- Two of these plates, one each side of a pair of wheels, form a rocker that shares a truck leg's load between the wheels.
- Datum: the pivot axis, across the truck.
- Pivot pin 24.97 mm, in a bought flanged bush with a 28 mm seat and a flange of 35 x 1.5 mm.
- Wheel axles 24.96 mm, 80 mm before and behind the pivot at its height. They must not turn or slide.
- Wheels are 125 mm in diameter. Between the wheel hub's end and the leg's side wall there are 12 mm for plate and flange.
- The leg's top plate lies 65.5 mm above the pivot and must stop the rocker at 4 degrees each way.
- Worst load: 29 kN on the leg, so 14.5 kN on each plate.
- Dusty concrete floor.
- 240 a year.

Each axle pushes up with 7.25 kN, 80 mm from the pivot: 580 N m at the bush hole. A 10 mm S355 plate, 88 mm high, has about 8.6 cm³ there and carries 67 MPa. With the 1.5 mm bush flange it fits the 12 mm gap.

The height also makes the stop. The plate rises 60 mm above the pivot with corners of R28. At 4 degrees a corner reaches 80 sin 4° + 32 cos 4° + 28 = 65.5 mm and meets the leg's top, so no separate stop is needed.

The profile is laser-cut, and the bores are drilled and reamed in a jig so that both plates of a rocker match. A threaded hole from each end takes an M5 set screw onto the axle. It lies level, square to the wheel load.

The model, in CadQuery:

```python
"""Rocker plate. Its upper corners meet the leg's top at the ends of its swing."""

import cadquery as cq

AXLE_D = 25
WHEEL_PITCH = 160
ROCKER_T = 10
ROCKER_R = 28
ROCKER_TOP = 60
ROCKER_BUSH = (28, 35, 1.5)

rocker = (
    cq.Workplane("YZ")
    .center(0, (ROCKER_TOP - ROCKER_R) / 2)
    .rect(WHEEL_PITCH + 2 * ROCKER_R, ROCKER_TOP + ROCKER_R)
    .extrude(ROCKER_T / 2, both=True)
    .edges("|X")
    .fillet(ROCKER_R)
)

bush = cq.Workplane("YZ").circle(ROCKER_BUSH[0] / 2).extrude(ROCKER_T, both=True)
axles = (
    cq.Workplane("YZ")
    .pushPoints([(-WHEEL_PITCH / 2, 0), (WHEEL_PITCH / 2, 0)])
    .circle(AXLE_D / 2)
    .extrude(ROCKER_T, both=True)
)
rocker = rocker.cut(bush).cut(axles)

# set screw of the axle, square to the load
screw = cq.Workplane("XZ").workplane(offset=WHEEL_PITCH / 2).circle(5 / 2).extrude(ROCKER_R)
rocker = rocker.cut(screw).cut(screw.mirror("XZ"))

result = rocker
```
